- Top bearing block of a vertical ball screw; it also carries the motor, behind the housing.
- Datum: the screw's axis, z from the slider's top at its highest.
- Housing: seat 64 wide, 27 behind; M4 threads x ±27, z 26. Its wall is 6 thick, with a notch 45 wide.
- Two 8 x 22 x 7 bearings, z 23.2 to 37.2, held by a flat retainer with M3 screws at ±13, ±9.
- 42 mm motor, 57 behind, hanging: pilot 22, M3 on a 31 square. Pulleys start at z 44; the belt needs 2 mm of adjustment.
- Buffer, 15 long with an M4 stud, at x 20, 6 in front.
- Belt guard, 43 inside, M3 at 50 and 64 behind. Cable bracket 80 behind, M4 at x ±8. Both at z 33.
- Screw thrust up to 170 N.
- 300 a year.

The belt's centre distance depends on how bearings and motor sit to each other, so one 6061 block holds both. Bearing seat and motor slots are milled in one set-up.

The front part is 63.95 mm wide and fits the housing's 64 mm seat, which centres the screw. A 43 mm neck passes the notch with 1 mm on each side and fits the belt guard. Relief cuts of 6 mm diameter in the corners let the block seat fully on the wall.

The block is 22 mm high. The bearing seat is 13.8 mm deep, so the outer rings stand 0.2 mm proud and the retainer clamps them. Behind, 14 mm is milled away from below. The remaining 8 mm plate carries the motor, whose pilot and screws sit in slots of 2 mm travel.

The thrust acts 27 mm from the wall: 170 x 27 = 4.6 N m. Over half the height, 11 mm, two M4 bolts share about 420 N.

CAD program (CadQuery, mm):

```python
"""Z head block. Holds the ball screw's fixed bearings and, behind the housing, the motor.
Origin on the screw's axis, on the block's underside: 15 above the slider's top at its highest"""

import cadquery as cq

BACK = (0, 1, 0)
DOWN = (0, 0, -1)
UP = (0, 0, 1)
SIDES = (-1, 1)
PITCH = {2: 0.4, 3: 0.5, 4: 0.7, 5: 0.8, 6: 1, 8: 1.25}
CORE = {3: 2.5, 4: 3.3, 5: 4.2, 6: 5, 8: 6.8}
CLEAR = {2: 2.4, 3: 3.4, 4: 4.5, 5: 5.5, 6: 6.6, 8: 9}
SEAT = {3: 6, 4: 7.5, 5: 9.5, 6: 11}
LEAD_IN = 0.5
DRILL_POINT = 0.3  # height of a drill's point over its diameter
BUFFER_L = 15  # the buffer hangs under the block and meets the slider's top at its highest
MGN12 = dict(w=12, h=8, pitch=25, m=3, seat=4.5, block=(27, 13, 45.4), gap=3, holes=(20, 20), thread=4)
Z_RANGE = (-35, 65)
Z_FLOOR = 27
Z_RAIL_X = 26
Z_SEAT_W = 2 * Z_RAIL_X + MGN12["w"]
SLIDER_Z = 400
SLIDER_H = 50
CROWN_Z, CROWN_BOLT_X, CROWN_BUFFER = (SLIDER_Z + SLIDER_H + Z_RANGE[1] + BUFFER_L, 552), 27, (20, -6)
BLOCK_W, BLOCK_FRONT, NECK_W, NECK_RELIEF, CROWN_BACK, CROWN_PLATE = Z_SEAT_W - 0.05, -15, 43, 6, 80, 8
BEARING_D = 22
BEARING_W = 7
RETAINER_Z = CROWN_Z[1] + 0.2  # the outer rings stand proud, so that the retainer clamps them
BEARINGS_Z = RETAINER_Z - 2 * BEARING_W
RETAINER_SCREWS = [(s * 13, t * 9) for s in SIDES for t in SIDES]
Z_MOTOR_Y, Z_MOTOR_PILOT, Z_MOTOR_BOLTS = 57, 22, [(s * 15.5, t * 15.5) for s in SIDES for t in SIDES]  # NEMA 17
Z_BELT_SET = 2
GUARD_Y, BRACKET_SCREW_X = (Z_MOTOR_Y - 7, Z_MOTOR_Y + 7), 8
CROWN_SCREW_Z = CROWN_Z[1] - CROWN_PLATE / 2


def tapped(body, points, way, m, thread):
    """A blind thread is drilled three pitches deeper."""
    depth = thread + 3 * PITCH[m]
    core = CORE[m] / 2
    tool = (
        cq.Workplane("XZ")
        .polyline([
            (0, 0),
            (m / 2, 0),
            (m / 2, -thread),
            (core, -thread),
            (core, -depth),
            (0, -depth - DRILL_POINT * CORE[m]),
        ])
        .close()
        .revolve(360, (0, 0, 0), (0, 1, 0))
        .val()
    )
    for p in points:
        body = body.cut(cq.Workplane(obj=tool.moved(cq.Plane(origin=p, normal=way).location)))
    return body


def level(points, z):
    return [(x, y, z) for x, y in points]


BLOCK_SEAT = 7.5  # counterbores of the bearing blocks' bolts

height = CROWN_Z[1] - CROWN_Z[0]
screw_z = CROWN_SCREW_Z - CROWN_Z[0]
bearings_z = BEARINGS_Z - CROWN_Z[0]
block_x, neck_x = BLOCK_W / 2, NECK_W / 2
relief_x, relief_y = neck_x - NECK_RELIEF / 2, Z_FLOOR + NECK_RELIEF / 2

crown = (
    cq.Workplane("XY")
    .moveTo(-block_x, BLOCK_FRONT)
    .lineTo(block_x, BLOCK_FRONT)
    .lineTo(block_x, Z_FLOOR)
    .lineTo(neck_x, Z_FLOOR)
    .threePointArc((relief_x, relief_y), (neck_x, Z_FLOOR + NECK_RELIEF))
    .lineTo(neck_x, CROWN_BACK)
    .lineTo(-neck_x, CROWN_BACK)
    .lineTo(-neck_x, Z_FLOOR + NECK_RELIEF)
    .threePointArc((-relief_x, relief_y), (-neck_x, Z_FLOOR))
    .lineTo(-block_x, Z_FLOOR)
    .close()
    .extrude(height)
)
crown = crown.cut(
    cq.Workplane("XY", origin=(0, Z_MOTOR_Y - 22, 0))
    .box(BLOCK_W, CROWN_BACK - Z_MOTOR_Y + 22, height - CROWN_PLATE, centered=(True, False, False))
)

bearing_r = (BEARING_D - 0.01) / 2
bore = (
    cq.Workplane("XZ")
    .polyline([
        (0, 0),
        (17 / 2, 0),
        (17 / 2, bearings_z),
        (bearing_r, bearings_z),
        (bearing_r, height - LEAD_IN),
        (bearing_r + LEAD_IN, height),
        (0, height),
    ])
    .close()
    .revolve(360, (0, 0, 0), (0, 1, 0))
)
crown = crown.cut(bore)

# the motor slides in them to tension its belt
motor_plane = cq.Workplane("XY", origin=(0, Z_MOTOR_Y, height - CROWN_PLATE))
pilot = Z_MOTOR_PILOT + 0.2
crown = crown.cut(motor_plane.slot2D(Z_BELT_SET + pilot, pilot, 90).extrude(CROWN_PLATE))
crown = crown.cut(
    motor_plane.pushPoints(Z_MOTOR_BOLTS).slot2D(Z_BELT_SET + CLEAR[3], CLEAR[3], 90).extrude(CROWN_PLATE)
)

crown = tapped(crown, level(RETAINER_SCREWS, height), UP, 3, 7)
crown = tapped(crown, level([CROWN_BUFFER], 0), DOWN, 4, 9)
crown = (
    crown.copyWorkplane(cq.Workplane("XZ", origin=(0, BLOCK_FRONT, height / 2)))
    .pushPoints([(s * CROWN_BOLT_X, 0) for s in SIDES])
    .cboreHole(CLEAR[4], SEAT[4], BLOCK_SEAT)
)
crown = tapped(crown, [(s * BRACKET_SCREW_X, CROWN_BACK, screw_z) for s in SIDES], BACK, 4, 8)
for s in SIDES:
    crown = tapped(crown, [(s * NECK_W / 2, y, screw_z) for y in GUARD_Y], (s, 0, 0), 3, 6)

result = crown
```
